For the middle third of a servo motor's rotor, a hub is needed that joins eight arc magnets to the shaft and closes their magnetic circuit. The shaft seat is 30.03 mm in diameter, with a 0.5 mm chamfer at the end where the hub goes on and an 8 mm key standing to 18 mm from the axis; the magnets are 25 mm long, span 38 degrees each at a pitch of 45 degrees, have an inner radius of 23.55 mm and are symmetrical about the key. The hub passes 6.8 N m at up to 3000 rpm, may take up 25.3 mm of shaft between its neighbours, and is wanted 8,000 times a year.

The hub has to conduct flux, and its outline is the same from end to end, with ribs and a keyway. Pressing iron powder makes all that in one stroke, and only the bore is ground. Milling ribs on steel rings would cost far more.

The body is 47 mm in diameter, which leaves 0.05 mm for glue under the magnets. Its ring is 8.5 mm thick, and 5.2 mm over the keyway, enough for half a pole's flux.

Eight ribs, 2.6 mm wide and 1 mm high, fill the 2.9 mm gaps between magnets. They space the magnets during bonding and back up the glue, which sees only 36 N a magnet at peak torque.

The 30 mm bore presses on the shaft. The keyway is 8.08 mm wide and reaches 18.3 mm, so the key guides without jamming. Lead-ins 0.7 mm deep at both ends centre the hub on the shaft. They stop at a flat land 0.15 mm wide, which the shaft's chamfer passes to start the press fit.

CAD program (build123d, mm):

```python
"""Rotor hub."""

from math import radians, tan
from build123d import *

ON_BASE = (Align.CENTER, Align.CENTER, Align.MIN)
KEY_W = 8
CORE_D = 30
POLES = 8
HUB_D = 47
HUB_L = 25.3
HUB_KEYWAY_R = 18.3
HUB_RIB_W = 2.6
HUB_RIB_H = 1
HUB_RIB_CORNER = 0.2
HUB_PIP_D, HUB_PIP_H, HUB_PIP_R, HUB_LEAD_IN, HUB_LAND = 3.5, 1, 20.3, 0.7, 0.15


def lean(depth, draft):
    return depth * tan(radians(draft))


def keyed_circle(d, reach, width, angle=0, corner=0.4):
    """A circle with a key that reaches out to a radius."""
    with BuildSketch() as outline:
        Circle(d / 2)
        RectangleRounded(reach, width, corner, rotation=angle, align=(Align.MIN, Align.CENTER))
    return outline.sketch


def hub_outline(skew):
    with BuildSketch() as outline:
        Circle(HUB_D / 2)
        with PolarLocations(HUB_D / 2, POLES, 180 / POLES + skew):
            Rectangle(2 * HUB_RIB_H, HUB_RIB_W)
        fillet(outline.vertices(), HUB_RIB_CORNER)
    return outline.sketch


def hub_bore(d, flare=0):
    return keyed_circle(d + 2 * flare, HUB_KEYWAY_R + flare, KEY_W + 0.08 + 2 * flare, corner=0.3 + flare)


def hub_lead_ins():
    """On bore and keyway, at both ends. Each ends in a land, which spares the punch a feather edge."""
    faces = (Plane.XY, Plane((0, 0, HUB_L), x_dir=(1, 0, 0), z_dir=(0, 0, -1)))
    return [loft([face.offset(depth) * hub_bore(CORE_D, HUB_LAND + HUB_LEAD_IN - depth) for depth in (0, HUB_LEAD_IN)], ruled=True) for face in faces]


def hub_pip():
    """Only for hubs whose ribs are skewed to the keyway. This hub's skew is 0, so it has no pip."""
    with BuildPart() as pip:
        with Locations((-HUB_PIP_R, 0, HUB_L)):
            Cone(HUB_PIP_D / 2, HUB_PIP_D / 2 - lean(HUB_PIP_H, 10), HUB_PIP_H, align=ON_BASE)
    return pip.part


skew = 0

lead_ins, pip = hub_lead_ins(), hub_pip()
with BuildPart() as body:
    extrude(hub_outline(skew), HUB_L)
    extrude(hub_bore(CORE_D), HUB_L, mode=Mode.SUBTRACT)
    add(lead_ins, mode=Mode.SUBTRACT)
    if skew:
        add(pip)

result = body.part
```
